The left flank of a transport robot needs a closing wall that also serves as the service door. It must come off sideways with the deck in place, with screws reached only from below. Take x from the drive axle, positive rearward, and z from the floor. The 5 mm floor plate's top is at z 30 and its edge is flush with the wall's outside. A 180 mm tyre at z 90 runs 5 mm inside that outer face and moves 6 mm up and down; it must stay visible and free. Blocks 17.6 mm long and 27.5 mm high stand on the floor plate at x ±331. A 53 mm recess for a stop button sits at (-285, 145), and two 15 x 13 mm sockets at (250.5, 148) and (290.5, 148), each with M3 screws 27 mm apart. A trim panel covers the outside; stay under z 197, or z 206 within 130 mm of the axle, and within x ±330. We make 400 a year.

A door that carries a stop button and sockets has to be stiff but cheap at 400 a year, so it's 2 mm DC01, laser cut with four bends and powder coated.

Two bends make feet on the floor plate. Each foot has two clinch nuts, so four M4 screws from below hold the door, and it then pulls straight out. The other two bends stiffen the ends with 22 mm flanges.

The wheel arch has a radius of 100 mm about z 88. Its top is at z 188, and the tyre rises to z 186 at most, so the two can't meet. Only 7 mm of metal would remain above the arch at the normal top edge of z 195. The edge therefore rises to z 204 over the wheel, which leaves 16 mm.

Beyond x ±322 the sheet starts at z 58, above the corner blocks.

The part in CadQuery (millimetres):

```python
"""Left skirt. x runs rearward from the drive axle, y up from the floor (the brief's z), and z outward; the outer face is z = 0."""

import cadquery as cq

WIDTH = 650
GROUND = 25
SIDE_Y = WIDTH / 2
SEAM_X = 330  # where end covers and side panels meet
WALL = 3
COVER_Z = 58
CROWN_X = 135
ARCH_Z = 88
SKIRT_ARCH_R = 100
BAY_X = 322
SKIRT_T, SKIRT_Y, SKIRT_FLANGE, SKIRT_TOP, SKIRT_CROWN, SKIRT_X = 2, SIDE_Y - WALL, 22, 195, 204, SEAM_X - 0.5
SKIRT_SCREWS = [(s * x, 309) for s in (-1, 1) for x in (135, 285)]  # driven from below
STOP_X = 285
STOP_Z = 145
CUP_D = 53
PORTS, PORT_SIZE, PORT_PITCH = [(250.5, 148), (290.5, 148)], (15, 13), 27  # panel-mount RJ45
FLOOR_T = 5
FLOOR_TOP = GROUND + FLOOR_T
CLINCH_HOLE = 5.4
CLEAR = {3: 3.4, 4: 4.5, 5: 5.5, 6: 6.6, 8: 9, 10: 11}


def strip(plane, edge, way, t):
    """The section of a bent strip, its outside at edge and its web running along way; the inner radius is one thickness."""
    web = edge + way * (10 + t / 2)
    return (
        plane.moveTo(web, 0)
        .lineTo(edge + way * 2 * t, 0)
        .tangentArcPoint((edge, -2 * t), relative=False)
        .lineTo(edge, -SKIRT_FLANGE)
        .lineTo(edge + way * t, -SKIRT_FLANGE)
        .lineTo(edge + way * t, -2 * t)
        .tangentArcPoint((edge + way * 2 * t, -t), relative=False)
        .lineTo(web, -t)
        .close()
    )


def skirt_face():
    """The skirt seen from outside, between its bends."""
    x, z, r = SKIRT_X - 2 * SKIRT_T, FLOOR_TOP + 2 * SKIRT_T, SKIRT_ARCH_R
    half = [(r, z), (BAY_X, z), (BAY_X, COVER_Z), (x, COVER_Z), (x, SKIRT_TOP), (CROWN_X - 5, SKIRT_TOP), (CROWN_X - 15, SKIRT_CROWN)]
    return (
        cq.Workplane("XY")
        .moveTo(-r, ARCH_Z)
        .threePointArc((0, ARCH_Z + r), (r, ARCH_Z))
        .polyline([*half, *((-x, z) for x, z in reversed(half))], includeCurrent=True)
        .close()
    )


def port_screws():
    return [(x + s * PORT_PITCH / 2, z) for x, z in PORTS for s in (-1, 1)]


t = SKIRT_T
sheet = skirt_face().extrude(-t)

# end flanges, and feet on the floor plate
end = strip(cq.Workplane("XZ", origin=(0, SKIRT_TOP, 0)), SKIRT_X, -1, t).extrude(SKIRT_TOP - COVER_Z)
foot = strip(cq.Workplane("YZ", origin=(SKIRT_ARCH_R, 0, 0)), FLOOR_TOP, 1, t).extrude(BAY_X - SKIRT_ARCH_R)
for flange in (end, foot):
    sheet = sheet.union(flange).union(flange.mirror("YZ"))

cup = cq.Workplane("XY").center(-STOP_X, STOP_Z).circle(CUP_D / 2).extrude(-t)
ports = cq.Workplane("XY").pushPoints(PORTS).rect(*PORT_SIZE).extrude(-t).edges("|Z").fillet(0.5)
screws = cq.Workplane("XY").pushPoints(port_screws()).circle(CLEAR[3] / 2).extrude(-t)
clinches = (
    cq.Workplane("XZ", origin=(0, FLOOR_TOP, 0))
    .pushPoints([(x, y - SKIRT_Y) for x, y in SKIRT_SCREWS])
    .circle(CLINCH_HOLE / 2)
    .extrude(-t)
)

result = sheet.cut(cup).cut(ports).cut(screws).cut(clinches)
```
